An air shower's blower floats on rubber, while the duct above it is fixed. A soft sponge collar bridges the gap, pressed between two rims. One design should serve as both rims.

- Blower outlet below: 92 x 96 mm inside, in sheet of 1.2 and 2 mm.
- Duct above: square tube, 100 mm outside and 96 inside, on the same centre.
- Collar: sponge 15 mm thick, cut to the rim's outline. The gap is 9.5 mm and opens to about 12.5 as the blower settles.
- At a third of squeeze the sponge presses with about 8 kPa.
- The joint holds air at up to 750 Pa, and the blower shakes sideways a little.
- A cabinet wall stands 83 mm from the outlet's middle, in the direction of the 92 mm.
- Total: 480 a year, with no press tools.

Both rims can be the same piece if its mouth suits the smaller outlet. I cut the mouth 92 x 96, flush with the inside of the blower's outlet. The duct's walls begin 48 from the middle, so they too stand wholly on metal, and the step into the duct is only 2 on two sides.

The rim is 20 wide all round, which makes 132 x 136 outside. That gives the sponge a broad land, so a small sideways shake of the blower doesn't uncover the joint. The edge comes to 66 from the middle and leaves 17 to the cabinet wall.

On 9120 mm² of land, 8 kPa makes 73 N, which hardly bends the rim. Flatness after welding matters more, so I use 3 mm DC01, thicker than the sheet and tube it is welded to. It is laser cut, needs no fold, and is powder-coated with the parts it belongs to.

The part in build123d (millimetres):

```python
"""Outlet flange. The same steel rim for the blower's outlet and for the duct; the sponge collar between them is cut to its outline"""

from build123d import *

FLANGE = 20
SCROLL_W = 96
SCROLL_TOP, SCROLL_GROWTH = 120, 20  # radius of the spiral at its top, and its growth in a quarter turn
TONGUE_X = 88
OUTLET_W = SCROLL_TOP + 3 * SCROLL_GROWTH - TONGUE_X
OUTLET_RIM, OUTLET_MOUTH = (OUTLET_W + 2 * FLANGE, SCROLL_W + 2 * FLANGE, 4), (OUTLET_W, SCROLL_W, 1)  # with their corner radii
OUTLET_T = 3
thickness = OUTLET_T

with BuildPart() as frame:
    with BuildSketch():
        RectangleRounded(*OUTLET_RIM)
        RectangleRounded(*OUTLET_MOUTH, mode=Mode.SUBTRACT)
    extrude(amount=thickness)

result = frame.part
```
